This block carries a track tensioner's guide at a distance from the hull wall. Measure x forward from the idler's axle, y up from it, and depth outward from the wall. The guide's back is at 65 mm depth and the track's middle at 85 mm.

The wall has four M8 threads at x = 184 and 221, y = ±26; the guide has matching through-holes. Wall and guide each have two 10.2 mm blind holes at x = 149 and 244, y = 0, at least 6.5 mm deep. The guide ends at x = 253 and is 70 mm high.

At the idler the track pulls forward with up to 3,000 N, and the ground pushes up with 2,000 N. Nothing may shift if the bolts slip. Wet and muddy. 120 a year.

The upward load acts nearly 200 mm behind the block's middle, so it twists the joint: 2,000 × 0.1965 = 393 N m. Bolt friction can't be relied on for that: four M8 bolts at about 12 kN give 4 × 12,000 × 0.15 × 0.032 = 230 N m. So I press two 10 mm dowels into each face, 95 mm apart. If the bolts slip, the worse dowel takes about 5.1 kN, or 65 MPa in shear and 86 MPa where its 6 mm end bears.

As drawn, one need is missed: nothing may shift, but holes of 10.2 mm in wall and guide give the dowels 0.1 mm of play all round. If the bolts slip, the two joints together then let the idler rise by about 0.8 mm before the dowels bear. So before anything is made, the designers of wall and guide must change those holes to 10 H7 for m6 dowels: round at x = 244, and at x = 149 a slot 10 H7 high and 10.5 mm long in x, which forgives small errors in the spacing. That will leave at most 0.0045 mm all round, and the idler 0.8 × 0.0045 / 0.1 = 0.04 mm. The dowel in the slot then takes 5.1 kN and the other 4.3 kN.

The block is milled from 6061, 113 × 70 × 65 mm, with the dowel seats reamed 10.3 mm deep. Four 9 mm holes let long bolts run from the guide straight into the wall and clamp the block between them.

A 75 × 34 mm window through the middle removes metal that does nothing. It leaves 4.5 mm on either side of each bolt hole. Its 12 mm corner radii allow a cutter stiff enough for the 65 mm depth. The block is tumbled and anodised.

The part in build123d (millimetres):

```python
"""Tensioner block. x and y run from the idler's axle; z points outward from the track's middle, so the wall is at z = -85 and the guide's back at z = -20."""

from build123d import *

UP = (0, 0, 1)
DOWN = (0, 0, -1)
FORE = (1, 0, 0)
LEFT = (0, 1, 0)
SIDES = (-1, 1)  # below and above the axle's height
CLEAR = {3: 3.4, 4: 4.5, 5: 5.5, 6: 6.6, 8: 9, 12: 12.5, 16: 18}
HULL_HALF = 220
TRACK_Y = 305
GUIDE_X = (32, 253)
GUIDE_H = 70
GUIDE_BACK = -20
BLOCK_X = 140
GUIDE_BOLTS = [(x, s * 26) for x in (184, 221) for s in SIDES]
GUIDE_DOWELS = [(149, 0), (244, 0)]
DOWEL_L = 16
DOWEL_OUT = 6


def at(x=0, y=0, z=0, up=UP, ahead=None):
    """A place whose z points along up and whose x points along ahead."""
    return Location(Plane((x, y, z), x_dir=ahead or (LEFT if up[0] else FORE), z_dir=up))


def spots(points, z=0, up=UP):
    return [at(x, y, z, up) for x, y in points]


def oblong(x0, x1, y0, y1, radius=0):
    with BuildSketch() as shape:
        with Locations(((x0 + x1) / 2, (y0 + y1) / 2)):
            RectangleRounded(x1 - x0, y1 - y0, radius) if radius else Rectangle(x1 - x0, y1 - y0)
    return shape.sketch


def discs(diameter, points=((0, 0),)):
    with BuildSketch() as shape:
        with Locations(*points):
            Circle(diameter / 2)
    return shape.sketch


def pad(sketch, start, end, plane=Plane.XY, mode=Mode.ADD):
    extrude(plane.offset(start) * sketch, amount=end - start, dir=plane.z_dir, mode=mode)


def pocket(sketch, start, end, plane=Plane.XY):
    pad(sketch, start, end, plane, Mode.SUBTRACT)


def drilled(places, diameter, depth):
    with Locations(*places):
        Cylinder(diameter / 2, depth, align=(Align.CENTER, Align.CENTER, Align.MAX), mode=Mode.SUBTRACT)


def block_dowels():
    """Shear pins, pressed into both faces of the block; they take the track's pull and the idler's moment if the bolts slip."""
    return spots(GUIDE_DOWELS, GUIDE_BACK) + spots(GUIDE_DOWELS, HULL_HALF - TRACK_Y, DOWN)


back = HULL_HALF - TRACK_Y
with BuildPart() as block:
    pad(oblong(BLOCK_X, GUIDE_X[1], -GUIDE_H / 2, GUIDE_H / 2, 4), back, GUIDE_BACK)
    pocket(oblong(BLOCK_X + 19, GUIDE_X[1] - 19, -17, 17, 12), back, GUIDE_BACK)
    pocket(discs(CLEAR[8], GUIDE_BOLTS), back, GUIDE_BACK)
    drilled(block_dowels(), 10, DOWEL_L - DOWEL_OUT + 0.3)

result = block.part
```
